- A technician's finger pulls this handle to free a cable plug from a crowded rack.
- Datum in mm: plug's rear face x 0, centreline y 0, underside z 0.
- It is fixed to two steel tails, 0.3 thick, centred at y ±10.4, which end at x −4.6. They span z 3.15 to 8.45, and reach down to z 1.1 behind x −1.4. Each has 1.4 holes at x −3, z 2.4, 4.7 and 7.
- The tails move 2.2 rearward.
- An 8 mm cable leaves along z 5.8. Its sleeve, 12.8 wide and 10.6 high, ends at x −15.5.
- Below z 3 the plug is ±9.4 wide from x 0 to 2.3, and wider ahead.
- Room: x −40 at the rear, 25 wide, z −0.5 to 11.1.
- Pull: 90 N. Indoors, up to 70 °C; 150,000 a year.

The handle must flex away from the cable yet carry 90 N, so it is a firm TPU, moulded directly over the steel tails. The plastic fills the three holes in each tail. Six plugs in double shear see 90 / (12 × 1.54) = 4.9 MPa, and the hooks share the load.

A window 14 mm wide clears the cable's sleeve by 0.6 mm a side and ends 3 mm behind it. The two rails beside it have about 10 mm² each, or 4.5 MPa. Behind the window, a hollow of 11 mm radius lets the grip lie close under the cable and leaves a web of 1.2 mm at its centre.

Posts 2.4 mm thick rise to z 10.6 and enclose the tails. Three ribs, 0.4 mm high, give the finger a hold on the underside. How far the web stretches at full pull has to be tested.

CAD program (CadQuery, mm):

```python
"""Pull tab."""

import cadquery as cq

BACK_Z = 0.5
EDGE_R = 0.4
AXIS = 5.8  # height of the cable and of the middle of the steel tails
ARM_H = 5.3
STRIP = 0.3
TAIL_Y = 10.4
TAIL_X, JOG_X = -4.6, 6
ARM_LOW = AXIS - ARM_H / 2
HOOK_END, HOOK_Z, ANCHOR_X, ANCHOR_D, ANCHOR_ZS = -1.4, 1.1, -3, 1.4, (2.4, 4.7, 7)  # the hook and holes that key the tab
TAB_X, TAB_W, GRIP_W, TAB_FRONT, TAB_R, SCOOP_R, WEB = -28, 22.8, 19, -0.7, 1.5, 11, 1.2
EYE_X, EYE_W, RAIL_Z = -18.5, 14, 3.7
RIB_XS, RIB_W, RIB_L, RIB_H = (-25.6, -23.2, -20.8), 1.2, 14, 0.4  # grip ribs under the tab
POST_L, POST_T, POST_Z, TOE_X, TOE_T = 4.8, 2.4, 10.6, 1.6, 1.3
POST_Y = (TAB_W - POST_T) / 2


def symmetric(half):
    return half + [(x, -y) for x, y in reversed(half)]


def make_arm():
    """One of the two steel tails, with its hook and anchor holes."""
    arm = (
        cq.Workplane("XY", origin=((TAIL_X + JOG_X) / 2, TAIL_Y, AXIS))
        .box(JOG_X - TAIL_X, STRIP, ARM_H)
        .edges("|Y")
        .fillet(EDGE_R)
    )
    hook = (
        cq.Workplane("XY", origin=((TAIL_X + HOOK_END) / 2, TAIL_Y, ARM_LOW))
        .box(HOOK_END - TAIL_X, STRIP, 2 * (ARM_LOW - HOOK_Z))
        .edges("|Y")
        .fillet(EDGE_R)
    )
    anchors = (
        cq.Workplane("XZ", origin=(0, TAIL_Y, 0))
        .pushPoints([(ANCHOR_X, z) for z in ANCHOR_ZS])
        .circle(ANCHOR_D / 2)
        .extrude(STRIP, both=True)
    )
    return arm.union(hook).cut(anchors)


tab = (
    cq.Workplane("XY", origin=(0, 0, BACK_Z))
    .polyline(symmetric([
        (EYE_X, -EYE_W / 2),
        (TAB_FRONT, -EYE_W / 2),
        (TAB_FRONT, -TAB_W / 2),
        (TAB_FRONT - POST_L - 1, -TAB_W / 2),
        (TAB_X, -GRIP_W / 2),
    ]))
    .close()
    .extrude(RAIL_Z - BACK_Z)
    .edges("|Z and (not >X)")
    .fillet(TAB_R)
    .faces("|Z")
    .edges("not >X")
    .fillet(0.8)
)

# hollow for the cable
scoop = (
    cq.Workplane("YZ", origin=(EYE_X, 0, BACK_Z + WEB + SCOOP_R))
    .circle(SCOOP_R)
    .extrude(-TAB_X / 2, both=True)
)
tab = tab.cut(scoop)

post = (
    cq.Workplane("XY", origin=(TAB_FRONT - POST_L / 2, POST_Y, BACK_Z + WEB))
    .rect(POST_L, POST_T)
    .extrude(POST_Z - BACK_Z - WEB, taper=1)
    .edges(">Z and |Y")
    .fillet(TAB_R)
    .edges(">Z and |X")
    .fillet(0.6)
)

# blends at the posts' roots
blend_x = TAB_FRONT - POST_L + 0.2
blend = (
    cq.Workplane("XY", origin=(blend_x, POST_Y, RAIL_Z))
    .box(2 * TAB_R, 2 * (POST_T / 2 - 0.6), 2 * TAB_R)
    .cut(
        cq.Workplane("XZ", origin=(blend_x - TAB_R, POST_Y, RAIL_Z + TAB_R))
        .circle(TAB_R)
        .extrude(POST_T, both=True)
    )
)

toe = (
    cq.Workplane("XY", origin=((TAB_FRONT - 2 + TOE_X) / 2, (TAB_W - TOE_T) / 2, BACK_Z))
    .rect(TOE_X - TAB_FRONT + 2, TOE_T)
    .extrude(ARM_LOW - BACK_Z)
    .edges("|Z")
    .fillet(EDGE_R)
)

for feature in (post, blend, toe):
    tab = tab.union(feature).union(feature.mirror("XZ"))

ribs = (
    cq.Workplane("XY", origin=(0, 0, BACK_Z))
    .pushPoints([(x, 0) for x in RIB_XS])
    .slot2D(RIB_L, RIB_W, 90)
    .extrude(-RIB_H, taper=30)
)
tab = tab.union(ribs)

arm = make_arm()
result = tab.cut(arm).cut(arm.mirror("XZ"))
```
